Carry a patient's footplate between two rods, so that it can be tilted and turned by hand and clamped.

Datum: the tilt axis at the machine's middle; x toward the sole, z toward the toes.

- Side plates on the rods: inner faces at y ±105, each with a 1 mm friction washer, 42 mm across, on its inside.
- Tilt: a clamp nut each side, pressed in from inside, with a 12.3 mm knurled collar and a 12 mm spigot. A 5 mm stop pin at 15 mm radius, toward the sole, runs in the side plate's slot.
- Turn: the footplate's carrier has its back face at x 102, then a 1 mm friction washer, also 42 mm across. The axis runs along x at z −20. A 12 mm spigot passes through, and a 5 mm stop pin sits at 30 mm radius, toward the toes.
- Load: 250 N from the foot, along x.
- Disinfectant; 400 a year.

Three clamped faces, two at the sides and one behind the foot, make a U. It is laser-cut from 4 mm aluminium 5052-H32 and bent twice. The inner radius of both bends is 6 mm: handbooks give 1.5 times the thickness for this temper, and a bend of 4 mm, only once the thickness, may crack.

The washers set the faces: the legs' outsides are at ±104 mm and the inside of the back is at 103 mm.

The strip is 40 mm wide. At each axis it swells to a 50 mm disc, so the whole 42 mm washer is backed. The rear disc sits 20 mm low, on the turning axis.

The side bores are 12.2 mm and grip the nuts' 12.3 mm collars. The rear bore is 12.4 mm, because there the spigot must turn. Each face has a 5 mm hole for its stop pin.

The back is loaded most. As a beam of 204 mm with 250 N in its middle, it sees 12,750 / 127 = 100 MPa through the holes, about half of yield.

CAD program (CadQuery, mm):

```python
"""Stirrup."""

import cadquery as cq

SIDES = (-1, 1)  # near, far
HALF = 115  # from the middle to each rod's axis
PLATE = 4  # the sheet's thickness
ROD_D = 14
PEAR_T = 3
PEAR_OUT = -ROD_D / 2 - PEAR_T
FRICTION = (42, 1)
STIRRUP_HALF = HALF + PEAR_OUT - FRICTION[1]
STIRRUP_BACK = 107
STIRRUP_WIDTH = 40
STIRRUP_LOBE = 25
STIRRUP_BEND = 6  # inner radius: 1.5 times the thickness, so that 5052-H32 doesn't crack
TURN_DROP = 20  # the footplate's axis below the stirrup's middle
CLAMP_HOLE = 12.4
CLAMP_SEAT = 12.2  # reamed for the nut's knurled collar
STOP_PIN = (5, 8)  # it runs in a curved slot
TILT_STOP_R = 15
TURN_STOP_R = 30

STIRRUP_FACES = [
    *[cq.Plane(origin=(0, side * (STIRRUP_HALF - PLATE), 0), xDir=(1, 0, 0), normal=(0, side, 0)) for side in SIDES],
    cq.Plane(origin=(STIRRUP_BACK - PLATE, 0, -TURN_DROP), xDir=(0, 0, 1), normal=(1, 0, 0)),
]
STIRRUP_BORES = (CLAMP_SEAT, CLAMP_SEAT, CLAMP_HOLE)
STOP_RADII = (TILT_STOP_R, TILT_STOP_R, TURN_STOP_R)

inside = (
    cq.Workplane("XY")
    .box(STIRRUP_BACK - PLATE, 2 * (STIRRUP_HALF - PLATE), STIRRUP_WIDTH, centered=(False, True, True))
    .edges("|Z and >X")
    .fillet(STIRRUP_BEND)
)
stirrup = (
    cq.Workplane("XY")
    .box(STIRRUP_BACK, 2 * STIRRUP_HALF, STIRRUP_WIDTH, centered=(False, True, True))
    .edges("|Z and >X")
    .fillet(STIRRUP_BEND + PLATE)
    .cut(inside)
)
for face in STIRRUP_FACES:
    stirrup = stirrup.union(cq.Workplane(face).circle(STIRRUP_LOBE).extrude(PLATE))
for face, bore, radius in zip(STIRRUP_FACES, STIRRUP_BORES, STOP_RADII):
    holes = cq.Workplane(face).circle(bore / 2).moveTo(radius, 0).circle(STOP_PIN[0] / 2).extrude(PLATE)
    stirrup = stirrup.cut(holes)

result = stirrup
```
